- Left half of the chest shell of a wearable trial suit.
- Datum: a level left–right axis through the chest. x runs left from the mid-plane, y back, z up.
- The right half meets it at x = 0 and is bonded on.
- A rubber panel is glued on in front; its back is a drum of radius 248 about the axis, crowned to 420. It is 3 thick, with windows for the seats of the talk switch and the control unit.
- Shoulder tongue: outer face at x = 149, two M4 screws 199 from the axis, 12° and 21° forward of upright.
- Shoulder strap: its tail, 25 wide and 2 thick, goes down through the top of the shell at x = 146, y = −14, leaning 21.5° inward.
- Side shell: two M4 screws from inside, at x = 112, 9° above level, and x = 138, 27° above.
- Talk switch: x = 65, 21° above level, M4 screws 20 above and below its middle.
- Abdomen plate: its top, at z = 28, swings behind the lower edge and must stay lapped by 20. Its flap takes an M4 screw from behind at x 28, y −200, z 92.
- Control unit: centred at x = 0, 38° above level; one M4 screw at x = 19, 27 below its middle.
- The whole front weighs about 3 kg. Sweat. Five a year.

At five a year a doubly curved shell with this many seats is best printed in PA12 powder, then painted. The wall is 8 mm, so an M4 heat-set insert can sit in it or in a local boss.

The seam must line up by itself while the glue sets. A strip about 3 mm thick reaches 14 mm under the right half, with a 0.1 mm glue gap, and two pegs of 16 × 4 mm stand 8 mm out of the edge.

The tongue bolts to an 11 mm rib that grows from the wall beside it, which leaves material behind the 7.5 mm deep insert holes. The talk switch gets a flat seat on the curve and is screwed from behind, with counterbored heads, so nothing shows in front.

The lower edge is an arch whose crown lies at z = 7. That gives 21 mm of lap over the abdomen plate.

The part in CadQuery (millimetres):

```python
"""Breast left. Drawn about the brief's datum; the result is then turned 19 degrees about x, top forward, to stand in the printer's room."""

import math
import cadquery as cq

FAR = 400  # reach of a trimming cut

CLEAR = {4: 4.5, 5: 5.5, 6: 6.6, 8: 9}
INSERT_L = {4: 6, 5: 8, 6: 10}
WEB_W = 25
LEAD_IN = 0.5
BREAST_TURN = 19
BREAST_R, CROWN_R, CUIRASS_WALL, BARREL_HALF = 248, 420, 8, 215
FLANK_ROWS = (  # z; front, middle and rear of the side's arc
    (-195, (140, -190), (200, -112), (208, 20)), (-95, (116, -226), (192, -140), (224, 20)), (-5, (108, -246), (183, -158), (218, 20)),
    (95, (136, -252), (178, -158), (198, 20)), (255, (172, -258), (180, -140), (184, 20)))
BREAST_EDGE = ((0, 7), (66, 0), (132, -25))  # arch of the lower edge, x and z
NECK = ((0, -152), (60, -142), (103, -112), (116, -60), (114, 0), (100, 62), (58, 100), (0, 110))
ABDOMEN_LAP = 21  # of the plate behind the crown of the arch
ABDOMEN_TOP = BREAST_EDGE[0][1] + ABDOMEN_LAP
SEAM_LAP, SEAM_T, GLUE_GAP, PEG = 14, 3, 0.1, (16, 4, 8)  # each left half laps under its right one, and pegs into it
BREAST_PEGS = (8, 46)
WING_SCREWS = ((112, 9), (138, 27))


def pos(x, y, z=0):
    return cq.Location((x, y, z))


def turn(axis, angle):
    return cq.Location((0, 0, 0), axis, angle)


def chest(x, angle, lift=0):
    """A place on the breast, facing out: x across, angle up from the level."""
    across = math.degrees(math.asin(x / CROWN_R))
    return turn((1, 0, 0), 90 - angle) * pos(0, 0, BREAST_R - CROWN_R) * turn((0, 1, 0), across) * pos(0, 0, CROWN_R + lift)


SEAT_LIFT = 2
UNIT = chest(0, 38, SEAT_LIFT)
UNIT_SEAT = (92, 40)
UNIT_BLOCK = (50, 16, 15)
UNIT_SCREWS = ((-19, -27), (19, -27))
CASE_GRIP = 10  # the talk switch's screws grip 1 less than this
TALK = chest(65, 21, SEAT_LIFT)
TALK_SIZE = (22, 60, 24)
TALK_SCREWS = ((0, -20), (0, 20))
ARM_Y, CAP_SLOPE = -14, 21.5
CAP_SEAT = pos(168, ARM_Y, 223.5) * turn((0, 1, 0), CAP_SLOPE)
TAIL_SLOT, TAIL_SLOT_AT = (4, WEB_W + 1), pos(-20, 0)  # the shoulder strap's tail goes down inside the cuirass
LATCH_X = 149
LATCH_R = 199
LATCH_W = 16
LATCH_SCREWS = (-12, -21)
LATCH_RIB = (11, (-80, -32))
FLAP_HOLES = ((12, -28), (12, 28), (92, -28), (92, 28))
ABDOMEN_FLAP = cq.Location(cq.Plane((0, -200, ABDOMEN_TOP - 28), (0, 0, 1), (0, 1, 0)))


def boss(place, length, width, depth, radius=None):
    """A flat seat with round corners, standing back from its place."""
    outline = cq.Sketch().rect(length, width).vertices().fillet(radius or min(length, width) / 4)
    return cq.Workplane(cq.Plane(place)).placeSketch(outline).extrude(-depth)


def bore(body, places, diameter, depth, above=0):
    """Holes in a body, down from their places."""
    for place in places:
        body = body.cut(cq.Workplane(cq.Plane(place * pos(0, 0, above))).circle(diameter / 2).extrude(-(depth + above)))
    return body


def insert_holes(body, places, size=4):
    return bore(body, places, size + 1, INSERT_L[size] + 1.5)


def spread(place, points):
    return [place * pos(*point) for point in points]


def sleeve(rings):
    """A loft through rings (z, points); every second point is a crease, with an arc to the next."""
    sections = []
    for z, points in rings:
        ring = cq.Workplane("XY", origin=(0, 0, z)).moveTo(*points[0])
        for i in range(0, len(points), 2):
            ring = ring.threePointArc(points[i + 1], points[(i + 2) % len(points)])
        sections.append(ring.wire().val())
    return cq.Workplane(obj=cq.Solid.makeLoft(sections))


def barrel(radius, lift, start, end):
    """A crowned drum about x, between two angles: 0 is its rear, 90 its top, 180 its front."""
    half = BARREL_HALF - lift / 10
    rim = radius - CROWN_R + math.sqrt((CROWN_R + lift) ** 2 - half ** 2)
    return (
        cq.Workplane("XY")
        .moveTo(-half, 0)
        .lineTo(half, 0)
        .lineTo(half, rim)
        .threePointArc((0, radius + lift), (-half, rim))
        .close()
        .revolve(end - start, (0, 0, 0), (1, 0, 0))
        .rotate((0, 0, 0), (1, 0, 0), start)
    )


def breast_body(lift):
    return barrel(BREAST_R, lift, 70 + lift / 10, 200 - lift / 10)


def neck_opening():
    return (
        cq.Workplane("XY")
        .spline(NECK, tangents=((1, 0), (-1, 0)))
        .lineTo(-30, NECK[-1][1])
        .lineTo(-30, NECK[0][1])
        .close()
        .extrude(FAR)
    )


def slab(x, y, z):
    """A block between two values on each axis."""
    return cq.Workplane("XY", origin=(x[0], y[0], z[0])).box(x[1] - x[0], y[1] - y[0], z[1] - z[0], centered=False)


def seam_lap(body):
    """The strip under a centre seam, on the inside of a body."""
    sides = ((-CUIRASS_WALL / 2, (0, SEAM_LAP)), (-CUIRASS_WALL - GLUE_GAP, (-SEAM_LAP, SEAM_LAP)))
    own, under = (
        body(lift).cut(body(-CUIRASS_WALL - SEAM_T)).intersect(slab(x, (-FAR, FAR), (-FAR, FAR)))
        for lift, x in sides
    )
    return own.union(under)


def peg(place):
    """It lies along the seam, which is the y of its place."""
    return (
        cq.Workplane(cq.Plane(place.toTuple()[0], cq.Plane(place).yDir, (-1, 0, 0)))
        .slot2D(PEG[0], PEG[1])
        .extrude(PEG[2])
        .faces("<X")
        .edges()
        .chamfer(LEAD_IN)
    )


FLANK = tuple((z, ((0, -300), (front[0] / 2, -305), front, middle, rear, (rear[0] / 2, 25), (-30, 20), (-35, -140))) for z, front, middle, rear in FLANK_ROWS)


def unit_pad(depth):
    block = boss(UNIT * pos(0, UNIT_SCREWS[0][1] + 2), UNIT_BLOCK[0], UNIT_BLOCK[1] + 4, depth, 4)
    return boss(UNIT, *UNIT_SEAT, depth, 6).union(block)


def above_arch():
    return (
        cq.Workplane("XZ")
        .moveTo(*BREAST_EDGE[0])
        .threePointArc(BREAST_EDGE[1], BREAST_EDGE[2])
        .lineTo(FAR, BREAST_EDGE[-1][1])
        .lineTo(FAR, FAR)
        .lineTo(0, FAR)
        .close()
        .extrude(FAR)
    )


def latch_point(angle):
    return LATCH_R * math.sin(math.radians(angle)), LATCH_R * (math.cos(math.radians(angle)) - 1)


LATCH = cq.Location(cq.Plane((LATCH_X, 0, LATCH_R), (0, 1, 0), (1, 0, 0)))
LATCH_SEATS = [LATCH * pos(*latch_point(angle)) * turn((1, 0, 0), 180) for angle in LATCH_SCREWS]
WING_SEATS = [chest(*at, -CUIRASS_WALL) * turn((1, 0, 0), 180) for at in WING_SCREWS]


def breast_half():
    flap_seat = ABDOMEN_FLAP * pos(*FLAP_HOLES[3])
    rib = (
        slab((LATCH_X, LATCH_X + LATCH_RIB[0]), LATCH_RIB[1], (0, FAR))
        .intersect(breast_body(-CUIRASS_WALL / 2))
        .cut(cq.Workplane("YZ").circle(LATCH_R - LATCH_W / 2).extrude(FAR))
    )
    half = (
        breast_body(0)
        .cut(breast_body(-CUIRASS_WALL))
        .union(unit_pad(CUIRASS_WALL))
        .union(boss(TALK, TALK_SIZE[0] - 2, TALK_SIZE[1] - 4, CUIRASS_WALL))
        .union(boss(flap_seat, 22, WEB_W, 40).intersect(breast_body(-CUIRASS_WALL / 2)))
        .union(rib)
        .intersect(sleeve(FLANK))
        .intersect(above_arch())
        .cut(neck_opening())
        .cut(boss(CAP_SEAT * TAIL_SLOT_AT * pos(-4, 6), 28, TAIL_SLOT[1] + 18, 30))
    )
    half = insert_holes(half, [flap_seat, UNIT * pos(*UNIT_SCREWS[1]), *LATCH_SEATS])
    half = bore(half, WING_SEATS, 5, CUIRASS_WALL + 1, 1)
    half = bore(half, spread(TALK, TALK_SCREWS), CLEAR[4], 20)
    return bore(half, spread(TALK * pos(0, 0, -CASE_GRIP + 1), TALK_SCREWS), 10, 10)


BREAST_PEG_PLACES = [chest(0, angle, -CUIRASS_WALL / 2) for angle in BREAST_PEGS]

breast = breast_half().union(
    seam_lap(breast_body).intersect(slab((-FAR, FAR), (-FAR, NECK[0][1] - 2), (BREAST_EDGE[0][1] + 4, FAR)))
)
for place in BREAST_PEG_PLACES:
    breast = breast.union(peg(place))

result = breast.rotate((0, 0, 0), (1, 0, 0), BREAST_TURN)
```
